Under the lowest tray of a serving robot lies a basin that must hold a quarter of a litre of spilled soup and keep it from the circuit boards below. With z from the floor and the origin at the robot's centre, it lies on the body's rims, on a soft gasket 2 mm thick when pressed. The gasket's top is flat at z 534.3 for 75 mm to each side along y, then curves up to the columns, which begin at y ±122.5. The rims end at x ±130 in the middle, and draw in to ±125.6 at the columns. Four steel pillars, 12 mm thick with M4 threads in their ends, stand at (±96, ±45) and reach z 558. The tray above rests on this basin over the pillars, with up to 100 N on it. Its four feet, 10 mm thick at (±35, ±108), hang 0.3 mm above the basin's floor and catch the tray when a dish stands at its end. Staff wipe the basin with a cloth. We need 2,000 a year.

Screw holes in a basin's floor would be its leaks, so I lift them out of reach. Over each pillar stands a hollow tower, 17 mm across at the top, whose 3 mm cap lies on the pillar at z 558. The screws sit at z 561, some 24 mm above the floor. More soup than the basin holds runs off over the open sides long before it gets there. While the dish stands between the pillars, the tray's 100 N goes through the caps straight into the steel. Beyond y ±45 it tips the tray onto the feet at that end, and a dish right over one foot puts all 100 N on it. The foot presses on the floor 41 mm from the sump's wall and 8 mm from the middle of the gasket, which makes 100 × 41 × 8 / 49 = 669 N mm. A strip no wider than the foot would see 45 MPa, all that ABS bears. But the load spreads at about 45° on its way to the gasket, over 10 + 2 × 8 = 26 mm of floor, and that leaves 17 MPa, less than half.

The floor is 3 mm ABS and follows the gasket, rising 9 mm toward the columns. In its middle is a sump of 168 × 130 mm, 16 deep, which holds about 0.3 litres when level. Its bottom edge is rounded to 2 mm, for the cloth.

Six short ribs of 1.5 mm, three at each end of the sump, stiffen it underneath. Sump and towers are tapered along the pull, so the mould needs no slides.

The model, in FreeCAD:

```python
"""Tub. A basin that lies on the body's rims, between its columns; what overflows runs off outside."""

import math
import FreeCAD as App
import Part
from FreeCAD import Vector

WALL = 3
SEAM = 0.5
ROOT_R, THIN_ROOT_R = WALL / 2, 1  # inside corners between full walls, and between thinner ones
FAR = 400  # reaches beyond the body
WAIST_Z = 487
TUB_END_Y = 122
WINDOW_TOP = 1178
WINDOW = ((0, WINDOW_TOP), 0, 0, ((800, 6), (115, 54), (190, 25), (1850, 11), (305, 20), (65, 34), (125, 30)), 0)
TRAY_Z = 570


def corners(x, y):
    return [(i * x, j * y) for j in HANDS for i in HANDS]


HANDS = (-1, 1)
DOWN = Vector(0, 0, -1)
CLEAR = {2: 2.4, 3: 3.4, 4: 4.5, 5: 5.5, 6: 6.6, 8: 9}
PILLARS, PILLAR_D, PILLAR_TOP = corners(96, 45), 12, 558
TOWER_D = 17
TOWER_TOP = PILLAR_TOP + WALL
SUMP, SUMP_DEPTH, SUMP_R, TUB_RIB_X = (168, 130, 20), 16, 2, (-74, 0, 74)  # holds 0.3 litres
GASKET_W = 9
GASKET_X = (130, 128.8, 125.6)  # its edge in the middle, where the bends begin, and at the ends


def rod(at, along, d, length, draft=0):
    """A round boss or hole that starts at a point, and grows by its draft."""
    if draft:
        return Part.makeCone(d / 2, d / 2 + length * math.tan(math.radians(draft)), length, Vector(*at), along)
    return Part.makeCylinder(d / 2, length, Vector(*at), along)


def rounded_rectangle(at, width, height, r):
    x, y = width / 2 - r, height / 2 - r
    arcs = [
        Part.makeCircle(r, at + Vector(i * x, j * y, 0), Vector(0, 0, 1), angle, angle + 90)
        for i, j, angle in ((1, 1, 0), (-1, 1, 90), (-1, -1, 180), (1, -1, 270))
    ]
    edges = []
    for arc, following in zip(arcs, arcs[1:] + arcs[:1]):
        line = Part.makeLine(arc.valueAt(arc.LastParameter), following.valueAt(following.FirstParameter))
        edges += [arc, line]
    return Part.Wire(edges)


def pad(at, size, depth, grow=0, draft=0):
    """A rounded rectangle (width, height, corner) drawn upwards from a point; a negative draft widens it."""
    wires = []
    for z, more in ((0, grow), (depth, grow - depth * math.tan(math.radians(draft)))):
        wires.append(rounded_rectangle(Vector(*at) + Vector(0, 0, z), size[0] + 2 * more, size[1] + 2 * more, size[2] + more))
    return Part.makeLoft(wires, True, True)


def edges_at(body, z):
    return [
        edge for edge in body.Edges
        if all(abs(p.z - z) < 0.01 for p in [edge.CenterOfMass] + [v.Point for v in edge.Vertexes])
    ]


def turned(vector, angle):
    return App.Rotation(Vector(1, 0, 0), angle).multVec(vector)


def profile(chain, inset=0):
    """The edges of a chain of tangent arcs in the YZ plane, moved to its right."""
    start, heading, first, bends, last = chain
    way = turned(Vector(0, 1, 0), heading)
    at, edges = Vector(0, *start) + turned(way, -90) * inset, []
    for size, turn in ((first, 0), *bends, (last, 0)):
        if turn:
            centre = at + turned(way, -90) * (math.copysign(size, turn) - inset)
            points = [centre + turned(at - centre, -turn * part) for part in (0, 0.5, 1)]
            edges.append(Part.Arc(*points).toShape())
            at = points[-1]
        elif size:
            end = at + way * size
            edges.append(Part.makeLine(at, end))
            at = end
        way = turned(way, -turn)
    return edges


def window(grow=0):
    edges = profile(WINDOW, -grow)
    end = edges[-1].valueAt(edges[-1].LastParameter)
    mirrored = [edge.mirror(Vector(0, 0, 0), Vector(0, 1, 0)) for edge in reversed(edges)]
    bottom = Part.makeLine(end, Vector(0, -end.y, end.z))
    wire = Part.Wire(edges + [bottom] + mirrored)
    wire.translate(Vector(-FAR, 0, 0))
    return Part.Face(wire).extrude(Vector(2 * FAR, 0, 0))


def tub_floor():
    """Where the flat floor of the window, the opening between the columns, ends: y, z."""
    edge = profile(WINDOW)[-1]
    return edge.valueAt(edge.LastParameter)


def sump(grow=0):
    return pad((0, 0, tub_floor().z - SUMP_DEPTH - grow), SUMP, SUMP_DEPTH + grow + 1, grow - 1, -3)


def tub_plan(grow=0):
    """The outline of the body's rims, seen from above."""
    right = [(x + grow, y) for x, y in zip(GASKET_X, (0, tub_floor().y, TUB_END_Y + SEAM))]
    right = [(x, -y) for x, y in right[:0:-1]] + right
    points = [Vector(x, y, WAIST_Z) for x, y in right + [(-x, -y) for x, y in right]]
    return Part.Face(Part.makePolygon(points + points[:1])).extrude(Vector(0, 0, TRAY_Z - WAIST_Z))


floor = tub_floor().z
tub = window(WALL)
tub = tub.common(Part.makeBox(2 * FAR, 2 * TUB_END_Y, TRAY_Z - WAIST_Z, Vector(-FAR, -TUB_END_Y, WAIST_Z)))
tub = tub.common(tub_plan(0.3))
tub = tub.fuse(sump(WALL)).removeSplitter()
root = [
    edge for edge in edges_at(tub, floor - WALL)
    if abs(edge.CenterOfMass.x) < SUMP[0] / 2 + 10 and abs(edge.CenterOfMass.y) < SUMP[1] / 2 + 5
]
tub = tub.makeFillet(ROOT_R, root)
tub = tub.makeFillet(SUMP_R + WALL, edges_at(tub, floor - SUMP_DEPTH - WALL))
ribs = [pad((x, 0, floor - 12), (1.5, 2 * (TUB_END_Y - GASKET_W - 5), 0.5), 20, draft=-0.6) for x in TUB_RIB_X]
tub = tub.fuse(ribs).removeSplitter()
tub = tub.cut(window()).cut(sump()).removeSplitter()
tub = tub.makeFillet(SUMP_R, edges_at(tub, floor - SUMP_DEPTH))

# hollow towers over the pillars keep the screws far above the brim
towers = [rod((x, y, TOWER_TOP), DOWN, TOWER_D, TOWER_TOP - floor + 1, 1) for x, y in PILLARS]
tub = tub.fuse(towers).removeSplitter()
feet = [
    edge for edge in edges_at(tub, floor)
    if any(edge.CenterOfMass.distanceToPoint(Vector(x, y, floor)) < 0.1 for x, y in PILLARS)
]
tub = tub.makeFillet(THIN_ROOT_R, feet)
tub = tub.cut([rod((x, y, PILLAR_TOP), DOWN, PILLAR_D + 1, 30, 1) for x, y in PILLARS])
tub = tub.cut([rod((x, y, TOWER_TOP), DOWN, CLEAR[4], WALL + 1) for x, y in PILLARS])

result = tub
Part.show(result)
```
